One of two lengthwise members that carry a tracked orchard sprayer's engine and fan. Lengths run forward from its rear end.

- Rests on cross beams, 80 mm wide, centred at 703 and 1,123 mm.
- Rubber engine mounts stand on pads 100 mm above those beams, at 288 and 578 mm. Their M10 studs reach 8 mm below the pads.
- A fan post stands on top at the rear end, and a tank post at 688 mm, over the first beam. A drive plate laps the outer side from 1,168 mm forward, by at least 120 mm.
- Outer side 410 mm from the machine's middle; a battery tray reaches out to 353 mm.
- At rest each mount presses with 0.31 kN, and the fan section with 0.49 kN acting 152 mm behind the rear end. The drive plate hangs about 2.3 kN on the front end, acting some 400 mm ahead of the second beam: 1.23 kN is a quarter of the 500 L in the tank, the rest is gearmotor, tank cradle and nose. Allow three times this for shocks.
- Wet, fertiliser-laden surroundings.
- 200 a year.

The load ahead of the second cross beam decides the section. Its moment there is 3 × 2.3 × 0.4 = 2.8 kN m; at the first beam, engine and fan give 3 × (0.49 × 0.855 + 0.31 × 0.54) = 1.8 kN m. A rectangular tube, 100 high, 50 wide and 3 thick, has a modulus of 21.3 cm³, so it sees 130 MPa. S355 yields at 2.7 times that, which leaves a wide margin for welds and rough handling.

The tube fills the 100 mm between beams and pads, and its 50 mm width stays 7 mm clear of the battery tray. Flat sides suit the lapped drive plate and the welded post.

It is sawn to 1,298 mm from stock tube and needs only two holes, 13 mm, in the top wall: they let the mounts' stud ends through. Each lies behind the point of greatest moment. The bottom wall stays whole. The sawn ends are broken by 0.3 mm so that the powder coat holds on their edges.

The model, in FreeCAD:

```python
"""Rail, drawn along z, forward from its rear end, with y up. Both ends are deburred after the saw."""

import FreeCAD as App
import Part
from FreeCAD import Vector

BACK_Y = 400
WALL_T = 2
RAIL_W = 50
RAIL_H = 100
RAIL_END = 1700
RAIL_START = BACK_Y + WALL_T
TUBE_WALL = 3
MOUNT_Y = (690, 980)
EDGE_BREAK = 0.3


def rounded_bar(w, h, radius, length):
    """A bar along z, centred on the axis, with its long edges rounded."""
    bar = Part.makeBox(w, h, length, Vector(-w / 2, -h / 2, 0))
    return bar.makeFillet(radius, [e for e in bar.Edges if e.BoundBox.ZLength > length / 2])


def tube(w, h, wall, length, holes=()):
    """holes: (diameter, z, x, side), each through the wall on that side of y."""
    part = rounded_bar(w, h, 2 * wall, length)
    part = part.cut(rounded_bar(w - 2 * wall, h - 2 * wall, wall, length))
    for d, z, x, side in holes:
        part = part.cut(Part.makeCylinder(d / 2, 2 * wall, Vector(x, side * h / 2, z), Vector(0, -side, 0)))
    return part


length = RAIL_END - RAIL_START
part = tube(RAIL_W, RAIL_H, TUBE_WALL, length, [(13, y - RAIL_START, 0, 1) for y in MOUNT_Y])
end_edges = [e for e in part.Edges if min(abs(e.CenterOfMass.z), abs(e.CenterOfMass.z - length)) < 0.001]

result = part.makeChamfer(EDGE_BREAK, end_edges)
Part.show(result)
```
